The flat outer face of a robot's forearm has a bolted joint and a cable to hide. Take the elbow axis as the origin, with x along the forearm.

The face is rounded to a 27 mm radius about the origin. Six screw heads sit just below its surface in a recess 31 mm across. A 3 mm cable leaves the centre, runs along x standing 2.3 mm above the face, and drops through a slot 7 mm wide between x = 26 and 43. From x = 43.5 a barrel rises above the face. M2 threads, 5 mm deep, are at x = -16, 13 mm either side of the axis.

The lid must come off for service. It sees only touch and light knocks, indoors. Quantity: 3,000 a year.

The cable sets the height. It stands 2.3 mm above the face, so I leave 3.5 mm inside and add a 2 mm wall: 5.5 mm in all, which keeps the forearm slim.

In plan the lid follows the face's 27 mm radius and tapers to a 14.5 mm radius centred at x = 28. It ends at 42.5, 1 mm short of the barrel. The last 0.5 mm of the slot stays open, which I accept to keep that gap.

Two posts stand on the given threads, clear of the screw recess. Each has a 2 mm floor and a 4.2 mm counterbore, so the M2 heads sit below the surface. With both screws at one end, the far end simply rests on the face, which is enough for a lid without load.

PC-ABS, injection moulded, gives shell, posts and the 4 mm rounded edge in one shot. The side walls have 1° of draft.

The part in CadQuery (millimetres):

```python
"""Forearm lid."""

import math
import cadquery as cq

LEAD = 0.5  # the cut for a post's screw hole starts so far below its foot
SHELL = 2  # moulded covers
POST_OD, POST_BORE, POST_FLOOR = 7, 4.2, 2  # for M2
CLEARANCE = 2.4
OUTLINE = ((0, 0, 27), (28, 0, 14.5))
HEIGHT = 5.5
EDGE = 4
SPOTS = [(-16, 13), (-16, -13)]
DRAFT = 1


def polar(r, degrees):
    return r * math.cos(math.radians(degrees)), r * math.sin(math.radians(degrees))


def hull(plane, inset=0):
    """The outline round the two circles."""
    (ua, _, ra), (ub, _, rb) = OUTLINE
    angle = math.degrees(math.acos((ra - rb) / (ub - ua)))
    ra, rb = ra - inset, rb - inset
    xa, ya = polar(ra, angle)
    xb, yb = polar(rb, angle)
    return (
        plane.moveTo(ua + xa, ya)
        .threePointArc((ua - ra, 0), (ua + xa, -ya))
        .lineTo(ub + xb, -yb)
        .threePointArc((ub + rb, 0), (ub + xb, yb))
        .close()
    )


def cup(height, radius, wall=0):
    """A cap that stands on XY, drafted, with a round top edge; with wall, the room inside it."""
    below = 1 if wall else 0
    return (
        hull(cq.Workplane("XY", origin=(0, 0, -below)), wall)
        .extrude(height - wall + below, taper=DRAFT)
        .faces(">Z")
        .edges()
        .fillet(radius - wall)
    )


# Screw posts that rise to the cover's wall, and the counterbored holes in them
bodies = cq.Workplane("XY").pushPoints(SPOTS).circle(POST_OD / 2).extrude(HEIGHT, taper=-DRAFT)
bores = (
    cq.Workplane("XY", origin=(0, 0, POST_FLOOR))
    .pushPoints(SPOTS)
    .circle(POST_BORE / 2)
    .extrude(HEIGHT + 2 - POST_FLOOR, taper=-DRAFT)
)
screw_holes = (
    cq.Workplane("XY", origin=(0, 0, -LEAD))
    .pushPoints(SPOTS)
    .circle(CLEARANCE / 2)
    .extrude(LEAD + POST_FLOOR + 1)
)

# A shallow lid over a hub's screws
inside = cup(HEIGHT, EDGE, SHELL).cut(bodies)
lid = cup(HEIGHT, EDGE).cut(inside).cut(bores).cut(screw_holes)

result = lid
```
